Two of these, 240 a year, lie along the bottom of a filter housing and guide the gear that lifts the filter. In each, a wedge 15 mm wide slides lengthwise and raises a skid 20 mm wide, whose teeth hang 9 mm below its body. Heights count from the housing's lower edge, which the rail may not pass. The skid's body has its underside at 18.5 mm when lowered and 26.5 mm at full lift; the filter, which overhangs the skid towards the middle, comes down to 28.5 mm. The housing is 821 mm long inside, and the rail lies against its long wall of 1.5 mm stainless sheet. Sealing the filter presses about 0.63 kN down on each rail. Everything sits in clean, dry nitrogen.

A folded trough guides wedge and skid together and welds straight to the housing. I cut it from 1.5 mm 304, the walls' own gauge, and fold it twice. It is 24 mm wide outside and 21 inside, so the 20 mm skid, when centred, has 0.5 mm of play towards the tall side. Towards the housing wall it has 2 mm as soon as its teeth rise above the 10 mm lip. If it comes down off centre, its teeth can rest on the lip, 0.5 mm above their lowest place, or higher where the weld stands up on its edge. That costs at least 0.5 of the 8 mm of travel, and the skid's underside then stays above its 18.5 mm. The length is the full 821 mm, so both ends can be welded to the housing's ends and help carry the 0.63 kN.

The two sides differ. Against the housing wall the lip is 10 mm high: it gives a weld edge that a torch reaches, and the wall itself rises behind it. But the teeth can land on it, so it must become 20 mm high. It then holds them by 2.5 mm even at full lift, with 0.5 mm of play when centred, and they can no longer come down on it or on its weld. The other side stands free and has to keep the skid in line, so it is 24 mm high. That is 4.5 mm under the filter at its lowest. At full lift the skid's teeth reach down to 17.5 mm, so the side still holds them by 6.5 mm.

The base lies level with the housing's lower edge, which lets the welder set both on a flat bench.

The model, in FreeCAD:

```python
"""Filter rail. A trough for wedge and skid. Its lip is welded to the wall while it lies on the bench, level with the housing's lower edge."""

import FreeCAD as App
import Part
from FreeCAD import Vector

SHEET = 1.5
PLENUM_X = 412
PLENUM_IN = PLENUM_X - SHEET
RAIL_W = 24
RAIL_H = 24
RAIL_LIP = 10


def long_edges(shape, z):
    """The edges at height z that run the whole length of the rail."""
    return [e for e in shape.Edges
            if abs(e.CenterOfMass.z - z) < 0.01 and abs(e.Length - 2 * PLENUM_IN) < 0.01]


half = RAIL_W / 2

# The section of a sheet with square bends
section = Part.makePolygon([
    Vector(-PLENUM_IN, -half, RAIL_LIP),
    Vector(-PLENUM_IN, -half, 0),
    Vector(-PLENUM_IN, half, 0),
    Vector(-PLENUM_IN, half, RAIL_H),
    Vector(-PLENUM_IN, half - SHEET, RAIL_H),
    Vector(-PLENUM_IN, half - SHEET, SHEET),
    Vector(-PLENUM_IN, -half + SHEET, SHEET),
    Vector(-PLENUM_IN, -half + SHEET, RAIL_LIP),
    Vector(-PLENUM_IN, -half, RAIL_LIP),
])
rail = Part.Face(section).extrude(Vector(2 * PLENUM_IN, 0, 0))

# Bends: outside, then inside
rail = rail.makeFillet(2 * SHEET, long_edges(rail, 0))
rail = rail.makeFillet(SHEET, long_edges(rail, SHEET))

result = rail
Part.show(result)
```
